This part carries a robot car's wheel and takes the last gear stage's torque: 0.08 N m at stall. Measure z along the axle from the gearbox's middle, toward the wheel.

A nylon pinion drives it at 11.25 mm centre distance: 9 teeth, module 0.5, 20 degrees, profile shift +0.4, from z = 4.4 to 7.3. The stage must give 4 to 1. Another gear turns below z = 4.75, and the case wall stands 9.7 mm from the axle. The case bore is 6.8 mm, with a thrust face at z = 7.45, and ends at z = 9.85.

A 2 mm steel pin, knurled at its ends to 2.16 mm, joins this part to the axle's other half; its end must stop at z = 11. The wheel's socket fits a 5.4 mm shaft with 3.7 mm over two flats, from z = 11 to 18.3. The wheel puts 3.1 N on the axle at z = 28, adds a bending moment of about 54 N mm in tight turns, and is pushed on with about 60 N. Indoor use, greased gears, 80,000 a year.

Gear, journal and wheel seat are one acetal moulding, so the torque reaches the wheel's socket through solid plastic. Acetal also runs well against the nylon pinion and in the plain bore.

Four to one on 9 teeth means 36. The pinion's shift of +0.4 is balanced by -0.4 here, which keeps the 11.25 mm centres. The gear is 2.4 mm wide and carries 80 N mm / 9 mm = 8.9 N at stall. Its outer face has 0.15 mm of play to the thrust face.

The journal is 6.6 mm, and the end beyond it has the two flats, drafted 0.5 degrees for the mould. The pin presses into a 1.98 mm bore that ends in a 1.5 mm web at z = 11. The web passes the wheel's 60 N to the pin, at 60 / (π x 1.6 x 1.5) = 8 MPa in shear round the edge of the cored hole behind it; without it the gear could creep down onto its neighbour. A 1.6 mm hole cores the outer end.

The part in CadQuery (millimetres):

```python
"""Output shaft."""

from math import acos, cos, pi, radians, sin, sqrt, tan
import cadquery as cq

DRAFT = 0.5
PIN_D = 2
AXLE_PIN_L = 22
KNURL_PRESS = 0.02
LEAD_IN = 0.3
SHAFT_D = 5.4
SHAFT_FLATS = 3.7
SHAFT_L = 36.6
JOURNAL_D = 6.6
JOURNAL_END = 10
SHAFT_END_HOLE, SHAFT_WEB = 1.6, 1.5  # the axle pin stops on the web
MODULE, PRESSURE_ANGLE, BACKLASH, SHIFT = 0.5, 20, 0.08, 0.4
ROOT_FLARE = 0.12  # slope by which a flank spreads below its base circle
LONG_TEETH = 0.25  # modules by which the wheels' teeth are longer, so that they stay in contact at the bearings' full play
OUTPUT_TEETH = 36
OUTPUT_Z = 4.9
TRAIN_TOP = 7.3


def two_flats(d, flats, z=0):
    y = flats / 2
    x = sqrt((d / 2) ** 2 - y**2)
    return (
        cq.Workplane("XY", origin=(0, 0, z))
        .moveTo(-x, -y)
        .lineTo(x, -y)
        .threePointArc((d / 2, 0), (x, y))
        .lineTo(-x, y)
        .threePointArc((-d / 2, 0), (-x, -y))
        .close()
    )


def half_tooth(teeth, shift, r):
    """Half the angle that an involute tooth spans at radius r."""
    angle = radians(PRESSURE_ANGLE)
    local = acos(min(1, MODULE * teeth / 2 * cos(angle) / r))
    thickness = MODULE * (pi / 2 + 2 * shift * tan(angle)) - BACKLASH / 2
    return thickness / (MODULE * teeth) + tan(angle) - angle - tan(local) + local


def spur(teeth, z, shift=0.0):
    """A spur gear's outline with a tooth on +x."""
    pitch = MODULE * teeth / 2
    root = pitch + MODULE * (shift - 1.25)
    tip = pitch + MODULE * (shift + 1 + LONG_TEETH)
    start = pitch * cos(radians(PRESSURE_ANGLE))
    middle = (start + tip) / 2

    def point(k, r, side):
        angle = 2 * pi * k / teeth + side * (half_tooth(teeth, shift, r) + ROOT_FLARE * max(0, start - r) / r)
        return r * cos(angle), r * sin(angle)

    outline = cq.Workplane("XY", origin=(0, 0, z)).moveTo(*point(0, root, -1))
    for k in range(teeth):
        outline = (
            outline.lineTo(*point(k, start, -1))
            .threePointArc(point(k, middle, -1), point(k, tip, -1))
            .lineTo(*point(k, tip, 1))
            .threePointArc(point(k, middle, 1), point(k, start, 1))
            .lineTo(*point(k, root, 1))
        )
        if k < teeth - 1:
            outline = outline.lineTo(*point(k + 1, root, -1))
    return outline.close()


def lead_in(d, z):
    """The chamfer at the mouth of a bore that runs up from z."""
    return cq.Workplane("XY", origin=(0, 0, z)).circle(d / 2 + LEAD_IN).extrude(LEAD_IN + 0.1, taper=45)


def shaft_bores():
    """The blind seat of the axle pin, and the cored hole in the shaft's end."""
    seat = cq.Workplane("XY").circle((PIN_D - KNURL_PRESS) / 2).extrude(AXLE_PIN_L / 2)
    core = (
        cq.Workplane(cq.Plane((0, 0, SHAFT_L / 2), (1, 0, 0), (0, 0, -1)))
        .circle(SHAFT_END_HOLE / 2)
        .extrude((SHAFT_L - AXLE_PIN_L) / 2 - SHAFT_WEB, taper=DRAFT)
    )
    return seat, core


seat, core = shaft_bores()
gear = spur(OUTPUT_TEETH, OUTPUT_Z, -SHIFT).extrude(TRAIN_TOP - OUTPUT_Z)
journal = cq.Workplane("XY", origin=(0, 0, TRAIN_TOP)).circle(JOURNAL_D / 2).extrude(JOURNAL_END - TRAIN_TOP)
shaft_end = (
    two_flats(SHAFT_D, SHAFT_FLATS, JOURNAL_END)
    .extrude(SHAFT_L / 2 - JOURNAL_END, taper=DRAFT)
    .faces(">Z")
    .edges()
    .chamfer(0.3)
)

result = (
    gear.union(journal)
    .union(shaft_end)
    .cut(seat)
    .cut(core)
    .cut(lead_in(PIN_D - KNURL_PRESS, OUTPUT_Z))
)
```
